A 13 kg drone lands on four thin-walled aluminium tubes, 18 mm across and cut off square, that lean 28 degrees from upright. Each needs an end piece that grips the pad, keeps the tube's edge off the ground under 380 N, and stays on through daily landings in sun and rain, yet can be changed by hand. The yearly need is 80.

Sun and rain point to EPDM, and 80 simple round pieces a year justify one small compression mould. The mould parts under the bevel at the foot's mouth.

Because the tube leans, the foot never stands on its flat sole but on its edge. I round that edge by 10 mm, so it rolls onto the pad instead of folding. With 28 mm outside and 8 mm from the tube's end to the sole, the tube's lowest corner stays 5.9 mm off the ground: 4.5 mm of that is rubber, the rest a steel washer.

The washer is there because bare rubber wouldn't meet the 380 N. The tube's wall is 0.8 mm, so its end has only 43 mm². The 335 N that run along the leg would press there with 7.8 MPa on average, and about double on the low side, where plain rubber should carry 5 MPa at most: the edge would punch into the sole. So a stainless M6 washer of the large series, 18 mm across and 1.6 mm thick, lies on the bore's floor with its rounded edge toward the rubber. Over its 222 mm² the average falls to 1.5 MPa, and the low side to about 3 MPa. Its hole lets the air out as it is pushed down. The bore is deeper by the washer's thickness, so the leg keeps its length.

The bore is 17.4 mm, which stretches by 0.6 mm over the tube, and it is 31.6 mm deep: 30 mm for the tube and the rest for the washer. That grip holds the foot without adhesive, so a worn one pulls off. Each new foot comes with its washer already in. A 2.5 mm bevel finishes the upper rim.

The part in FreeCAD (millimetres):

```python
"""Foot, drawn with its sole up. The leg's end stands at z = 0, on a washer."""

import FreeCAD as App
import Part
from FreeCAD import Vector

LEG_D = 18
FOOT_D, FOOT_L, FOOT_EDGE, FOOT_SOLE, FOOT_BEVEL = 28, 38, 10, 8, 2.5
WASHER_T = 1.6  # stainless, M6 large series, 18 across; it spreads the leg's load

foot = Part.makeCylinder(FOOT_D / 2, FOOT_L, Vector(0, 0, FOOT_SOLE - FOOT_L))
sole_edge = [e for e in foot.Edges if abs(e.CenterOfMass.z - FOOT_SOLE) < 1e-3]
foot = foot.makeFillet(FOOT_EDGE, sole_edge)
open_edge = [e for e in foot.Edges if abs(e.CenterOfMass.z - (FOOT_SOLE - FOOT_L)) < 1e-3]
foot = foot.makeChamfer(FOOT_BEVEL, open_edge)
# room for the washer under the leg's end
foot = foot.cut(Part.makeCylinder(LEG_D / 2 - 0.3, FOOT_L, Vector(0, 0, WASHER_T - FOOT_L)))

result = foot
Part.show(result)
```
